Filters and valves at the left side of a clean-room machine are reached through a tall, narrow door. Its bay is 327 mm wide and runs from 70 to 1800 mm above the floor, with 2 mm joints to its neighbours and 25 mm from its outer face to the frame. Measured from the door's rear edge and outer face, it turns on upright 5 mm pins 8 mm in and 8 mm deep, the lower one welded into it, and hangs with its top on a fixed block there; a stay's 5 mm pin slides along its lower edge, 14 mm deep, from 111 mm off the pivot when the door stands open at 95° to 240 mm when it is shut; a magnetic lock on the frame holds the door's inner face directly, and a moulded pull needs a cut-out of 32 × 100 mm. One per machine makes 30 a year.

The magnetic lock grips the door itself, so the sheet must be magnetic: DC01 steel, 1.9 mm, powder-coated. It is cut by laser and folded, which needs no tooling of its own.

The door measures 325 × 1730 mm. All four edges are folded back 22 mm, which stiffens the tall sheet and leaves 3 mm to the frame.

Top and bottom folds have 5.1 mm holes for the pins. They are drilled after folding and welding, as the bend lies only 1.7 mm from their edge and the corner weld runs up to it, and either would pull them oval. The lower pin is then plug-welded in and ground flush; it and the upper hole are masked from the powder, which would leave the hole less than 5 mm. The whole door, about 10 kg, hangs on its top fold near one corner. There the corners are closed and welded, so that the side fold carries the top and bottom ones; open corners would let them bend.

The stay's pin runs in a slot 5.6 mm wide and about 136 mm long in the bottom fold, hidden from view. The pull sits 70 mm from the free edge and 1137 mm above the floor, at elbow height.

The part in CadQuery (millimetres):

```python
"""Service door left.

Origin: the middle of the outer face; x runs forward from the hinge to the free edge, y up, z outward.
"""

import math
import cadquery as cq

SKIRT_Z, ROOF_Z = 70, 1800
SERVICE_BAY = (2208, 2535)
SHEET, BEND = 1.9, 1.9  # cover sheet and its inside bend radius
GAP = 2
DOOR_DEEP = 22
SIDES = (1, -1)

PULL = (100, 32)
PULL_Z = 1137
PULL_IN = 70
PIVOT = 8
PIVOT_HOLE = 5.1
DOOR_SWING = 95
STAY_D = 5
STAY_LONG = 150
STAY_ROOT = 90
STAY_IN = 6
STAY_SLOT = 5.6

w = SERVICE_BAY[1] - SERVICE_BAY[0] - GAP
h = ROOF_Z - SKIRT_Z
u, v, r = w / 2, h / 2, SHEET + BEND


def folded(plane, half, length):
    """A sheet with two opposite edges folded back."""
    return (
        cq.Workplane(plane)
        .moveTo(half, -DOOR_DEEP)
        .lineTo(half, -r)
        .tangentArcPoint((-r, r))
        .lineTo(r - half, 0)
        .tangentArcPoint((-r, -r))
        .lineTo(-half, -DOOR_DEEP)
        .lineTo(SHEET - half, -DOOR_DEEP)
        .lineTo(SHEET - half, -r)
        .tangentArcPoint((BEND, BEND))
        .lineTo(half - r, -SHEET)
        .tangentArcPoint((BEND, -BEND))
        .lineTo(half - SHEET, -DOOR_DEEP)
        .close()
        .extrude(length / 2, both=True)
    )


def block(xs, ys, zs):
    return cq.Workplane("XY").box(
        abs(xs[1] - xs[0]), abs(ys[1] - ys[0]), abs(zs[1] - zs[0])
    ).translate((sum(xs) / 2, sum(ys) / 2, sum(zs) / 2))


def stay_travel():
    """How far from the door's axis the stay's tip lies, open and shut."""
    swing = math.radians(-DOOR_SWING)
    along = STAY_ROOT * math.cos(swing) + STAY_IN * math.sin(swing)
    aside = STAY_ROOT * math.sin(swing) - STAY_IN * math.cos(swing)
    return along + math.sqrt(STAY_LONG ** 2 - (aside + STAY_IN) ** 2), STAY_ROOT + STAY_LONG


leaf = folded("YZ", v, w - 2 * r).union(folded("XZ", u, h - 2 * r))

# at the hinge the corners are closed and welded, so that the side fold carries the top and bottom ones
weld_z = (-DOOR_DEEP, -SHEET - BEND - 0.5)
for s in SIDES:
    leaf = leaf.union(block((-u, 6 - u), (s * (v - SHEET), s * v), weld_z))
    leaf = leaf.union(block((-u, SHEET - u), (s * (v - 6), s * (v - SHEET - 0.5)), weld_z))

# pivot holes, through the top and bottom folds
pivot_x = PIVOT - u
leaf = leaf.cut(
    cq.Workplane("XZ", origin=(pivot_x, 0, -PIVOT)).circle(PIVOT_HOLE / 2).extrude(h, both=True)
)

# slot for the stay, in the bottom fold
near, far = stay_travel()[0] - STAY_D / 2, stay_travel()[1] + STAY_D
leaf = leaf.cut(
    cq.Workplane("XZ", origin=(pivot_x + (near + far) / 2, SHEET - v, -PIVOT - STAY_IN))
    .slot2D(far - near, STAY_SLOT)
    .extrude(SHEET)
)

# opening for the pull, near the free edge
leaf = leaf.cut(
    cq.Workplane("XY", origin=(u - PULL_IN, PULL_Z - (SKIRT_Z + ROOF_Z) / 2, 0))
    .rect(PULL[1], PULL[0])
    .extrude(-SHEET)
)

result = leaf
```
